A steel hexagon shaft, 2.5 mm across flats, leaves a toy gearbox on both sides. On one side a gear's hub carries it. This part carries it on the other.

From the gearbox's middle plane outward, the ABS case has a 5.2 mm round bore between 8.2 and 11.1 mm; the case's inner face is at 8.2. Inside, a half-ring wall of 3.75 mm inner radius stands round the shaft.

At assembly the part already lies in the case, and the shaft is pushed through it from the inside. It must then turn with the shaft and not creep along it. It may not pass outward through the bore.

Speed is 128 rpm free. With the motor stalled the bearing takes about 3 N. Greased gearbox, dry rooms, 200,000 a year.

A hexagon cannot run in a round plastic bore, since its corners would scrape. The bush gives it a round journal, moulded in acetal, which slides well on ABS even when the grease is gone.

The journal is 5 mm across, for 0.2 mm of play, and runs out to 12 mm, so it covers the whole bore. About 1 mm of wall remains over the hexagon's corners. The 3 N spread over 5 × 2.9 mm is only 0.2 MPa.

A flange 7 mm across stands inside the case. It keeps the bush from being pushed out with the shaft and clears the half ring by 0.25 mm. It ends at 8.05, 0.15 mm short of the case's face.

The hexagon hole grips over about 5.4 mm of the 6 mm length. A crush rib on each flat bites 0.1 mm, which holds the bush in place across the scatter of shaft and moulding. A widened mouth at the inner end catches the shaft as it comes through.

CAD program (CadQuery, mm):

```python
"""Shaft bush. It lies in the case while the shaft is pushed through it from the inside. z = 0 is the gearbox's middle plane, and Z points outward."""

import math

import cadquery as cq

GRIP, CRUSH_RIB = 0.02, 0.4  # a press fit is only so tight across: crush ribs hold it
STEEL_BITE = 0.1
LEAD_IN = 0.4
SHAFT_AF = 2.5
GEAR_FLOAT = 0.15
HUB_D, HUB_FLANGE_D, HUB_END, BUSH_START = 5, 7, 12, 6
CASE_W = 9.5
CASE_WALL = 1.3


def level(z):
    return cq.Workplane("XY", origin=(0, 0, z))


def hexagon(start, across_flats):
    """A hexagon with a corner on +X."""
    return level(start).polygon(6, across_flats / math.cos(math.radians(30)))


def crush_ribs(start, crest_r, way, count=4, first=0):
    """Vee ribs with their crests on that radius, pointing outward (1) or inward (-1)."""
    return (
        level(start)
        .polarArray(crest_r - way * CRUSH_RIB, first, 360, count)
        .polygon(4, 2 * CRUSH_RIB)
        .extrude(HUB_END - start)
    )


def shaft_hub(start):
    """A flanged journal that is pressed on the hexagon shaft."""
    flange = level(start).circle(HUB_FLANGE_D / 2).extrude(CASE_W - CASE_WALL - GEAR_FLOAT - start)
    journal = level(start).circle(HUB_D / 2).extrude(HUB_END - start)
    return flange.union(journal).faces(">Z").edges().chamfer(0.3)


def shaft_seat(start):
    """A ribbed hexagon with a lead-in for the shaft at its inner end. It grips to the outer end."""
    lead_in = hexagon(start, SHAFT_AF + LEAD_IN).extrude(1.5 * LEAD_IN, taper=30)
    return (
        hexagon(start, SHAFT_AF - GRIP)
        .extrude(HUB_END - start)
        .cut(crush_ribs(start, SHAFT_AF / 2 - STEEL_BITE, -1, 6, 30))
        .union(lead_in)
    )


result = shaft_hub(BUSH_START).cut(shaft_seat(BUSH_START))
```
